- The tool at a tyre changer's rim over which the tyre's bead is levered and then peeled as the wheel turns.
- Datum: the lower shoulder of an upright bar, on its axis.
- Bar: a round spigot, 27.95 mm in diameter and 32 mm long, with an M10 thread 22 mm deep in its end. The head must be adjustable round it, nominally 17 degrees from the arm.
- Rims: 10 to 20 inches, flange radius about 145 to 270 mm. The flange's edge runs 8 mm to the rim's side of the bar's axis.
- Roller: plastic, 16 mm across, on a 6 mm shoulder screw with M5 thread. It must touch the rim before any metal does.
- Load: 5 kN horizontally, 62 mm below the datum.
- Rubber slides over it, with soap and water.
- 1,000 a year.

The bead needs a smooth path: up over a nose, then along a ramp that guides it off the rim. Such a shape curves in every direction, so I cast it in 42CrMo4 steel and machine only the seats. Polishing and chrome let the rubber slide and keep rust away.

The head follows a 220 mm radius, which suits a 16 inch rim; on a 20 inch rim its tail may touch before the roller. The bead is levered over a ball-shaped nose of 18 mm radius. From the thin tail at the other end, the wing rises toward the middle.

A boss about 55 mm across surrounds the 28 mm socket, leaving 13 mm of wall. An M10 screw from below holds the head on, bearing on an 8 mm floor. Two M10 set screws fix its angle on the round spigot.

The roller sits in a pocket under the wing and stands 3 mm proud toward the flange. With the flange's edge 8 mm from the bar's axis, the roller's lower end, 80 mm below the datum, lands on the rim 10 mm before the boss's steel underside, at 70 mm. But to roll, it must stand beside the flange, whose edge is then 8 + 3 = 11 mm from the axis. There it guards the flange from the side only: the boss, 26 mm in radius, reaches 15 mm over the rim, and its bare steel would land on top when the head is lowered. So a 6 mm plastic pad is let 4 mm into the boss's underside, from 11 mm on the rim's side of the axis outward, and lands 2 mm before the steel. It is a piece of its own, notched round the roller's pocket. Two countersunk M4 x 12 screws hold it, with their heads sunk 1 mm under its face, so it must be renewed before it has worn by 1 mm.

The part in CadQuery (millimetres):

```python
"""Mounting head."""

import cadquery as cq
from math import cos, degrees, radians, sin

UP = (0, 0, 1)
DOWN = (0, 0, -1)
RIGHT = (1, 0, 0)
BACK = (0, 1, 0)
G18 = 9.73  # G1/8 air port, ISO 228
PITCH = {4: 0.7, 5: 0.8, 6: 1, 8: 1.25, G18: 0.907, 10: 1.5, 12: 1.75, 14: 2, 16: 2}


def holes(kind, d, depth, points, way=DOWN):
    """Like holes. kind: drill, ream, tap (depth is the thread's) or flat (a flat floor)."""
    return kind, d, depth, points, way


def at(x=0, y=0, z=0, way=UP):
    """A place whose z axis points along way."""
    return cq.Location(cq.Plane((x, y, z), UP if way[0] else RIGHT, way))


def polar(r, angle, z=0):
    return r * cos(radians(angle)), r * sin(radians(angle)), z


def turned(profile):
    """Revolves a profile of (diameter, z) corners about the z axis."""
    points = [(d / 2, z) for d, z in profile]
    return cq.Workplane("XZ").polyline(points).close().revolve(360, (0, 0, 0), (0, 1, 0))


def drill(body, *sets):
    """Cuts holes with the drill's point; a thread has three pitches of core hole beyond it."""
    for kind, d, depth, points, way in sets:
        core, deep = (round(d - PITCH[d], 1), depth + 3 * PITCH[d]) if kind == "tap" else (d, depth)
        steps = [(d, -depth), (core, -depth)] * (kind == "tap") + [(core, -deep), (0, -deep - 0.3 * core * (kind != "flat"))]
        tool = turned([(0, 0), (d, 0), *steps]).val()
        for p in points:
            body = body.cut(tool.moved(at(*p, way=tuple(-c for c in way))))
    return body


SPIGOT_L = 32
HEAD_PARTING = -62
FLANGE_R = 220
ROLLER_D = 16
ROLLER_Z = -68


def along_flange(run, out):
    """A place on the head, so far along the flange from the bar and so far outside it; x points away from the rim's centre."""
    turn = cq.Location((0, 0, 0), (0, 0, 1), degrees(run / (FLANGE_R + out)))
    return cq.Location((-8 - FLANGE_R, 0, 0)) * turn * cq.Location((FLANGE_R + out, 0, 0))


ROLLER_AT = along_flange(-20, ROLLER_D / 2 - 3) * cq.Location((0, 0, ROLLER_Z))  # it runs on the flange's edge and keeps the steel off its side
ROLLER_X, ROLLER_Y, _ = ROLLER_AT.toTuple()[0]
ROLLER_HOLES = [holes("flat", ROLLER_D + 1, 24, [(ROLLER_X, ROLLER_Y, ROLLER_Z - 24)], UP), holes("tap", 5, 11, [(ROLLER_X, ROLLER_Y, ROLLER_Z)], UP)]
HEAD_SOCKET = [holes("flat", 28, SPIGOT_L + 1, [(0, 0, 0)]), holes("drill", 11, 75, [(0, 0, 0)])]
HEAD_SEAT = holes("flat", 20, 50, [(0, 0, -SPIGOT_L - 9 - 50)], UP)
HEAD_SET_SCREWS = [holes("tap", 10, 15, [polar(28, a, -17)], polar(-1, a)) for a in (-35, 35)]
PAD_T, PAD_FLOOR = 6, HEAD_PARTING - 4  # a plastic pad stands 2 mm below the boss and keeps its steel off the rim
PAD_RECESS = cq.Workplane(origin=(-21, 0, PAD_FLOOR - PAD_T / 2)).box(20, 52, PAD_T)  # from the flange's edge inward
PAD_TAPS = holes("tap", 4, 8, [(-18, y, PAD_FLOOR) for y in (-8, 8)], UP)


def head_casting():
    """The nose is at -y; from the thin tail at +y the wing rises as a ramp for the bead."""
    def lofted(rows):
        sections = [
            cq.Workplane(cq.Plane(along_flange(run, w) * at(0, 0, HEAD_PARTING, BACK))).ellipse(w, h).val()
            for run, w, h in rows
        ]
        return cq.Workplane(obj=cq.Solid.makeLoft(sections))

    wing = lofted([(-52, 12, 8), (-30, 20, 18), (0, 27, 25), (30, 26, 17), (60, 22, 8), (88, 10, 4)])
    finger = lofted([(-94, 7, 4), (-80, 10, 6), (-60, 13, 8)])
    # the nose, over which the bead is levered
    nose = cq.Workplane(cq.Plane(along_flange(-56, 17) * cq.Location((0, 0, HEAD_PARTING)))).sphere(18)
    return (
        turned([(0, HEAD_PARTING - 8), (52, HEAD_PARTING - 8), (57, HEAD_PARTING), (54, 0), (0, 0)])
        .union(wing)
        .union(finger)
        .union(nose)
    )


result = drill(head_casting().cut(PAD_RECESS), *HEAD_SOCKET, HEAD_SEAT, *HEAD_SET_SCREWS, *ROLLER_HOLES, PAD_TAPS)
```
